Welding guns and grippers of up to 185 kg bolt to the end of a robot arm. Design the disc between the last reducer and the tool; 1,000 are needed a year.

- Tool side: ISO 9409-1-125-6-M10, with an 80 mm pilot recess, six M10 on a 125 mm circle and a 10 mm dowel hole on the same circle.
- Reducer side: a 40 mm spigot, 5 mm high, and twelve M8 threads, 20 mm deep, on a 104 mm circle.
- Nothing but the tool may stand above the tool face.
- A zeroing gauge needs a 6 mm hole, 8 mm deep, in the rim, in line with the dowel hole.
- Peak torque about the axis is 1,750 N m.
- Tools are changed often, in dust and weld spatter.

Frequent tool changes wear threads, so the disc is 42CrMo4, turned from a billet and blackened. It is 160 mm across and 17 mm thick, and the M10 threads run right through. Behind them lies the reducer's carrier, 128 mm across: a tool screw may reach in 16 mm at most, or 1.6 diameters, as a longer one jams on the carrier and leaves the tool loose.

The twelve M8 screws sit in 14 mm counterbores, 9 mm deep, so their heads end 1 mm below the tool face. With 25 kN a screw and a friction of 0.15 they hold 12 × 25,000 × 0.15 × 0.052 = 2,340 N m, above the 1,750 N m peak. This takes screws of class 12.9: those of class 8.8 bear only some 17 kN each and would hold 1,600 N m, too little.

The two screw circles are only 10.5 mm apart in radius. Turning the M8 pattern by 15° puts every tool thread midway between two counterbores and leaves 6 mm of steel between them.

The 80 mm recess is 8 mm deep, and a 40 mm bore centres the disc on the reducer. Hole mouths on the tool face are countersunk 0.5 mm.

The part in OpenSCAD (millimetres):

```openscad
// Tool flange.

$fn = 96;
eps = 0.01;

LEAD_IN = 0.8;
EDGE_BREAK = 0.5;
CLEARANCE = 9; // M8

J6_REDUCER_SPIGOT = 20;
OUTPUT_SCREWS = 12;
OUTPUT_SCREW_CIRCLE = 52;

TOOL_FLANGE_T = 17;
TOOL_FLANGE_R = 80;
// ISO 9409-1-125-6-M10
TOOL_CIRCLE = 62.5;
TOOL_PILOT = 80;
TOOL_FLANGE = [
    [J6_REDUCER_SPIGOT, LEAD_IN],
    [J6_REDUCER_SPIGOT + LEAD_IN, 0],
    [TOOL_FLANGE_R - 1, 0],
    [TOOL_FLANGE_R, 1],
    [TOOL_FLANGE_R, TOOL_FLANGE_T - 1],
    [TOOL_FLANGE_R - 1, TOOL_FLANGE_T],
    [TOOL_PILOT / 2 + LEAD_IN, TOOL_FLANGE_T],
    [TOOL_PILOT / 2, TOOL_FLANGE_T - LEAD_IN],
    [TOOL_PILOT / 2, TOOL_FLANGE_T - 8],
    [J6_REDUCER_SPIGOT + EDGE_BREAK, TOOL_FLANGE_T - 8],
    [J6_REDUCER_SPIGOT, TOOL_FLANGE_T - 8 - EDGE_BREAK]
];

// Evenly spaced places round the axis.
module ring(radius, count, start = 0) {
    for (k = [0 : count - 1])
        rotate([0, 0, start + 360 * k / count])
            translate([radius, 0, 0])
                children();
}

// What a hole takes away, down from its mouth; sink: the mouth's chamfer, tip: the cone at its end
module hole(d, depth, sink = 0, tip = 0) {
    r = d / 2;
    rotate_extrude()
        polygon([
            [0, eps],
            [sink > 0 ? r + sink + eps : r, eps],
            [r, -sink],
            [r, -depth],
            [0, -depth - tip]
        ]);
}

// Both links of each joint have one; a two-pin gauge enters the pair only at the axis's zero, where the encoder is set
module zero_hole() {
    d = 6;
    rotate([0, 90, 0])
        hole(d, 8 + 0.5, tip = 0.6 * d / 2);
}

difference() {
    rotate_extrude($fn = 360)
        polygon(TOOL_FLANGE);

    // counterbores
    translate([0, 0, TOOL_FLANGE_T])
        ring(OUTPUT_SCREW_CIRCLE, OUTPUT_SCREWS, 15)
            hole(14, 9, sink = EDGE_BREAK);

    // output screw holes
    translate([0, 0, TOOL_FLANGE_T - 9])
        ring(OUTPUT_SCREW_CIRCLE, OUTPUT_SCREWS, 15)
            hole(CLEARANCE, 9);

    // tool threads
    translate([0, 0, TOOL_FLANGE_T])
        ring(TOOL_CIRCLE, 6, 30)
            hole(10, TOOL_FLANGE_T + 4, sink = EDGE_BREAK);

    // tool dowel hole
    translate([TOOL_CIRCLE, 0, TOOL_FLANGE_T])
        hole(10, TOOL_FLANGE_T + 1, sink = EDGE_BREAK);

    translate([TOOL_FLANGE_R, 0, TOOL_FLANGE_T / 2])
        zero_hole();
}
```
